- Carries six cable sockets at the back of a bench machine, where the operator plugs in the controller.
- It hangs under the rear end of a flat plate 60 mm wide. Datum: that plate's rear edge, underside and middle.
- Two M4 threads in the plate, 20 mm in from the rear edge, 10 mm either side of the middle.
- Sockets: M12 thread, nut 15 mm across flats, body 15 mm across and 16 mm deep behind the panel. Mating plugs are 18 mm across and turned by hand.
- A motor housing overhangs the plugs, 8 mm above the plate's underside.
- A post stands 80 mm in front of the rear edge, and the cables need most of that space to bend.
- Pushing or tugging a plug: 50 N.
- Indoors, 30 a year.

One fold does the job: a face 78 mm wide and 62 mm high for the sockets, and a 28 mm foot that screws up under the plate. The face is flush with the plate's rear edge, which leaves the cables the space in front of it.

Six sockets go in two rows of three at 26 mm pitch. With 18 mm plugs that leaves 8 mm between them for fingertips. The upper row is 21 mm down, so the plugs pass 20 mm under the motor housing and the nuts clear the bend. Holes are 12.2 mm for the M12 threads. The foot's holes sit off the panel's middle, so the middle of the face lies 15 mm to one side of the plate's.

I use 3 mm 5052, which folds without cracking. A 50 N push on the lower row bends the face at the fold with 50 × 47 = 2,350 N·mm, about 20 MPa, so it stays put. Laser cutting makes every hole in the same pass as the outline.

The model, in FreeCAD:

```python
"""Socket panel. y = 0 is the plate's rear edge and z = 0 its underside; x = 0 is the face's own middle, and the plate's middle lies at x = 15."""

import math

import FreeCAD as App
import Part
from FreeCAD import Vector

UP = Vector(0, 0, 1)
RIGHT = Vector(1, 0, 0)
BACK = Vector(0, 1, 0)
CLEARANCE = {2.5: 2.9, 3: 3.4, 4: 4.5, 5: 5.5, 6: 6.6}

PANEL_PLAY = 0.2
PANEL_T = 3
PANEL_W = 78
PANEL_H = 62
PANEL_FOOT = 28
PANEL_SCREWS = [(5, -20), (25, -20)]
SOCKETS = {"X": (-26, -21), "Laser": (0, -21), "Z signal": (26, -21), "Stop": (-26, -47), "Head": (0, -47), "Z power": (26, -47)}
SOCKET_D = 12


def drilled(shape, way, points, d, depth):
    return shape.cut([Part.makeCylinder(d / 2, depth, point, way * -1) for point in points])


def bent(x, height, foot, t):
    """Section of bent sheet, with an inner radius of t."""
    def at(y, z):
        return Vector(x, y, z)

    def line(a, b):
        return Part.LineSegment(a, b).toShape()

    def arc(a, r, b):
        middle = -2 * t + r * math.sqrt(0.5)
        return Part.Arc(a, at(middle, middle), b).toShape()

    r = 2 * t
    return Part.Face(Part.Wire([
        line(at(0, -height), at(0, -r)),
        arc(at(0, -r), r, at(-r, 0)),
        line(at(-r, 0), at(-foot, 0)),
        line(at(-foot, 0), at(-foot, -t)),
        line(at(-foot, -t), at(-r, -t)),
        arc(at(-r, -t), t, at(-t, -r)),
        line(at(-t, -r), at(-t, -height)),
        line(at(-t, -height), at(0, -height)),
    ]))


panel = bent(-PANEL_W / 2, PANEL_H, PANEL_FOOT, PANEL_T).extrude(RIGHT * PANEL_W)
panel = drilled(panel, UP, [Vector(x, y, 0) for x, y in PANEL_SCREWS], CLEARANCE[4], PANEL_T)
panel = drilled(panel, BACK, [Vector(x, 0, z) for x, z in SOCKETS.values()], SOCKET_D + PANEL_PLAY, PANEL_T)

result = panel
Part.show(result)
```
